Partway up a post of a drone's landing gear, two braces branch off to the arms. This part joins them to the post.

- Post: a tube, 25 mm outside. Datum: its axis, at the ring's mid-height.
- Braces: each ends in a flat eye, 8 mm thick and 20 mm across, for an M6 screw. The eyes' centres are 30 mm from the axis, 41.8° either side of straight outward, and each eye's middle plane runs through the axis.
- Load: 4 kN along each brace, at 59° to the post.
- The height and angle on the post must be free to settle while the frame is bolted together, and then stay fixed.
- Rain; 60 a year.

Glue allows the late adjustment, so the ring slides on the post with 0.3 mm of room and is bonded there once everything is bolted up. Over its 20 mm height the bond has 1570 mm². The two braces pull along the post with 2 × 4 kN × cos 59° = 4.1 kN, which is 2.6 MPa. But they pull at the eyes, 30 mm × cos 41.8° = 22.4 mm outward of the axis, and so tilt the ring with 92 N m. If shear in the glue takes all of that, it adds 92 000 / (π × 12.5² × 20) = 9.4 MPa on the outward side. That makes 12 MPa at worst, about half of the 25 MPa that a toughened epoxy holds on well-prepared aluminium, so the glue must be of that kind.

The shape is a boss with two wings, all in one outline, milled from 6061 plate. The boss is 34 mm across, which leaves over 4 mm of wall round the post and 3 mm between boss and eye.

Each wing lies on the outer side of its eye, with its face 4 mm off the line through the axis, so the eye sits centrally. The wings are 12 mm thick and tapped through, which gives the M6 screws twice their diameter in thread.

CAD program (OpenSCAD, mm):

```openscad
// Brace ring.

$fn = 96;

ARM_COUNT = 8;
ARM_STEP = 360 / ARM_COUNT;
COLLAR_R = 645;
BOND = 0.3;  // room for the epoxy on the diameter of bonded tubes
CORNER = 4.2;  // inside corners, for an 8 mm cutter
HUB_HALF = 40;  // half the gap between the plates
PLATE_T = 4;
DECK_Z = HUB_HALF + PLATE_T;
EAR_R = 52;
EAR_ANGLE = 28;
LUG_W = 12;
STRUT_D = 25;
PORTAL_Y = 392;
PORTAL_Z = -415;
EYE_T = 8;
// eye from the middle of the ring
WING_R = 30;
WING_L = 38;
WING_T = 20;
WING_BOSS = 34;
FOOT_DROP = 19;
FOOT_RS = [380, 355, 380, 287, 380, 355, 380, 287];  // struts under the hub, bay by bay
END_BAYS = [1, 5];
eps = 0.01;

function unit(v) = v / norm(v);

// A point turned about the z axis.
function turned(p, angle) = [
    p.x * cos(angle) - p.y * sin(angle),
    p.x * sin(angle) + p.y * cos(angle),
    p.z
];

// The part of a vector that is square to a unit axis.
function across(v, axis) = v - axis * (v * axis);

TO_BAY = -ARM_STEP / 2;  // from the frame of the arm on the post's -y side to the post's own
EAR_EYE = turned([COLLAR_R, EAR_R * sin(EAR_ANGLE), -EAR_R * cos(EAR_ANGLE)], TO_BAY);
FOOT_Z = -DECK_Z - FOOT_DROP;

END_FOOT = [PORTAL_Y, 0, PORTAL_Z];
END_EYE = [FOOT_RS[END_BAYS[0]], 0, FOOT_Z];
END_AXIS = unit(END_EYE - END_FOOT);
RING_WING = unit(across(EAR_EYE - END_FOOT, END_AXIS));
RING_ANGLE = asin(-RING_WING.y);

// The outline with every inside corner rounded, as a cutter leaves it.
module blended(radius) {
    offset(r = -radius) offset(delta = radius) children();
}

module rounded_rectangle(length, width, radius) {
    offset(r = radius)
        square([length - 2 * radius, width - 2 * radius], center = true);
}

// A boss with wings [degrees, side]: each lies on that side of its eye, which stands WING_R from the middle.
module winged(wings) {
    difference() {
        linear_extrude(height = WING_T, center = true)
            blended(CORNER) {
                circle(d = WING_BOSS);
                for (wing = wings)
                    rotate(wing[0])
                        translate([WING_L / 2, wing[1] * (EYE_T + LUG_W) / 2])
                            rounded_rectangle(WING_L, LUG_W, 2);
            }
        for (wing = wings)
            rotate([0, 0, wing[0]])
                translate([WING_R, wing[1] * (EYE_T / 2 - eps), 0])
                    rotate([-90 * wing[1], 0, 0])
                        cylinder(h = LUG_W + 3 + eps, d = 6);  // M6
    }
}

RING_WINGS = [[RING_ANGLE, 1], [-RING_ANGLE, -1]];

difference() {
    winged(RING_WINGS);
    cylinder(h = WING_T + 2 * eps, d = STRUT_D + BOND, center = true);
}
```
